In an 80:1 strain wave gear a flexible toothed cup carries the torque to the output. Heights run from its open end, in mm.
- Fixed ring gear: 162 teeth, module 0.3, 20°, profile shift 4.99, tips Ø51.1, roots Ø51.95, from -0.5 to 10. Above it the bore is Ø53, then Ø56 from 13.
- Flexible bearing Ø49.06 x 7.2 at 0 to 7.2, on an oval cam, lifts the cup 0.32 at two opposite places. The free mouth flares to 0.37, and the lift falls to 0.26 at 8.
- Output flange at 30: Ø16 spigot, 5.5 long, eight M5 threads on Ø24 from 0°, 3 mm pin on Ø27 at 22.5°. A Ø33 clamp ring presses from inside at 27.
- 34 N m rated, 74 at start and stop, 127 momentary; input to 3,500 rpm.
- 1,500 a year.

80:1 against 162 teeth means 160 here. The cup must bend at every turn and still carry torque, so it is 42CrMo4, tempered to 38 to 42 HRC before turning and hobbing. Hardening afterwards would warp the wall.

The wall is 0.35, but 0.57 under the tooth gaps at the balls, where the lift is 0.32. Bending there is 3 × 210,000 × 0.285 × 0.32 / 24.81² = 93 MPa, before the notch effect of the tooth roots. The closed end thins from 0.45 at the Ø33 boss to 0.25 at Ø41, where 74 N m gives 74,000 / (2π × 20.5² × 0.25) = 112 MPa of shear.

The teeth are 8 long and cover the bearing. Because the cup flares, their profile shift grows from 4.66 at the mouth over 4.9 at the balls to 5.12 at the run-out, so the flanks lie close to the ring's along the whole face: the gap is 0.003 at the mouth, 0.0005 at the balls and 0.007 at the rear. The tips fall 0.1 on the diameter toward both ends.

The boss is 3 thick, with a 16 H6 bore on the spigot. Fatigue at the tooth roots needs a test at 74 N m.

The model, in build123d:

```python
"""Flexspline. The toothed cup, round as it is made; the cam springs it oval. Origin: the open end."""

import math
from build123d import *

EDGE = 0.3
LEAD = 0.5  # lead-in of pilots and seats
PIN_PLAY = 0.1
SINK = 0.5  # a hole's mouth is countersunk this much wider
CLEARANCE = {4: 4.5, 5: 5.5}
SPIGOT_D = 16
PIN_D = 3
MODULE, PRESSURE_ANGLE = 0.3, 20
CUP_TEETH = 160
CUP_TEETH_L, CUP_RUNOUT, CUP_BALLS_AT = 8, 1.5, 3.6  # from the cup's mouth
CUP_SHIFTS = ((0, 4.66), (CUP_BALLS_AT, 4.9), (CUP_TEETH_L + CUP_RUNOUT, 5.12))  # (place, shift), straight between
CUP_TIP_D, TIP_RELIEF, TIP_RELIEF_FROM = 51.2, 0.1, 6  # the tips fall off toward both ends
SPLINE_EASE = 0.03
DEDENDUM, ROOT_ROUND = 1.25 * MODULE, 0.1  # the cup's roots, and the height of their rounding
CUP_L, CUP_BORE, CUP_WALL, CUP_KNEE, CUP_MOUTH = 30, 49.05, 0.35, 1, 0.2
DIAPHRAGM_ROOT, DIAPHRAGM_THIN, DIAPHRAGM_THIN_D = 0.45, 0.25, 41
BOSS_D, BOSS_H, BOSS_FILLET = 33, 3, 1
CUP_SCREW = 5
CUP_SCREWS = 8
CUP_CIRCLE = 24
CUP_PIN_CIRCLE = 27
CUP_PIN_ANGLE = 180 / CUP_SCREWS


def polar(diameter, angle):
    return diameter / 2 * math.cos(math.radians(angle)), diameter / 2 * math.sin(math.radians(angle))


def bolt_circle(diameter, count, start=0):
    return [polar(diameter, start + 360 * k / count) for k in range(count)]


def chamfered(corners):
    """Corners are (diameter, z), (diameter, z, chamfer) or (diameter, z, -radius). Gives (r, z, radius) with the chamfers cut."""
    spots, points = [Vector(c[0] / 2, c[1]) for c in corners], []
    for k, (corner, here) in enumerate(zip(corners, spots)):
        size = corner[2] if len(corner) > 2 else 0
        if size > 0:
            ends = [here + (other - here).normalized() * size for other in (spots[k - 1], spots[(k + 1) % len(spots)])]
            points += [(end.X, end.Y, 0) for end in ends]
        else:
            points.append((here.X, here.Y, -size))
    return points


def half_section(corners):
    """The sketch that a turned piece is revolved from."""
    points = chamfered(corners)
    with BuildSketch(Plane.XZ) as sketch:
        Polygon(*[p[:2] for p in points], align=None)
        for r, z, radius in points:
            if radius:
                fillet(sketch.vertices().sort_by_distance((r, z, 0))[0], radius)
    return sketch.sketch


def from_above(points, z):
    return Locations(*[(x, y, z) for x, y in points])


def involute_outline(teeth, shift, inner_d, outer_d, tip_d=None):
    """Points round a wheel with a gap on +X; they also bound the ring that it would fill. A flank is three points, and a fourth at a ring's eased tip."""
    pitch_r, pressure = MODULE * teeth / 2, math.radians(PRESSURE_ANGLE)
    thickness = MODULE * (math.pi / 2 + 2 * shift * math.tan(pressure))
    involute = lambda angle: math.tan(angle) - angle
    half = lambda r: thickness / 2 / pitch_r + involute(pressure) - involute(math.acos(pitch_r * math.cos(pressure) / r))
    radii = [inner_d / 2, (inner_d + outer_d) / 4, outer_d / 2]
    eased = [(tip_d / 2, half(tip_d / 2) + 2 * SPLINE_EASE / tip_d)] if tip_d else []
    flank = eased + [(r, half(r)) for r in radii]
    tooth = [(r, -angle) for r, angle in flank] + flank[::-1]
    return [polar(2 * r, 360 * (k + 0.5) / teeth + math.degrees(angle)) for k in range(teeth) for r, angle in tooth]


def tooth_gap(z, shift):
    """The section of the cup's gap on +X, as the hob leaves it at this height: two flanks and a rounded root."""
    root = MODULE * (CUP_TEETH / 2 + shift) - DEDENDUM
    points = involute_outline(CUP_TEETH, shift, 2 * (root + ROOT_ROUND), CUP_TIP_D + TIP_RELIEF / 2)
    down, up = points[-3:], points[:3]
    with BuildSketch(Plane.XY.offset(z)) as gap:
        with BuildLine():
            ThreePointArc(*down)
            ThreePointArc(down[-1], (root, 0), up[0])
            ThreePointArc(*up)
            Line(up[-1], down[0])
        make_face()
    return gap.sketch


CUP_HOLES = bolt_circle(CUP_CIRCLE, CUP_SCREWS)
CUP_PIN_AT = polar(CUP_PIN_CIRCLE, CUP_PIN_ANGLE)

floor, barrel, ends = CUP_L - BOSS_H, CUP_BORE + 2 * CUP_WALL, CUP_TIP_D - TIP_RELIEF
with BuildPart() as gap:
    loft([tooth_gap(z, shift) for z, shift in CUP_SHIFTS], ruled=True)
with BuildPart() as cup:
    revolve(half_section([
        (CUP_BORE, 0, CUP_MOUTH), (ends, 0, CUP_MOUTH), (CUP_TIP_D, CUP_BALLS_AT), (CUP_TIP_D, TIP_RELIEF_FROM), (ends, CUP_TEETH_L),
        (barrel, CUP_TEETH_L + CUP_RUNOUT), (barrel, floor + DIAPHRAGM_THIN, -CUP_KNEE - DIAPHRAGM_THIN),
        (DIAPHRAGM_THIN_D, floor + DIAPHRAGM_THIN), (BOSS_D, floor + DIAPHRAGM_ROOT, -BOSS_FILLET), (BOSS_D, CUP_L, EDGE),
        (SPIGOT_D, CUP_L, LEAD), (SPIGOT_D, floor, EDGE), (CUP_BORE, floor, -CUP_KNEE)]), Axis.Z)
    with from_above(CUP_HOLES, CUP_L):
        Hole(CLEARANCE[CUP_SCREW] / 2, BOSS_H + 1)
    with from_above([CUP_PIN_AT], CUP_L):
        CounterSinkHole((PIN_D + PIN_PLAY) / 2, (PIN_D + PIN_PLAY + SINK) / 2, BOSS_H + 1, 90)
    with PolarLocations(0, CUP_TEETH):
        add(gap.part, mode=Mode.SUBTRACT)

result = cup.part
```
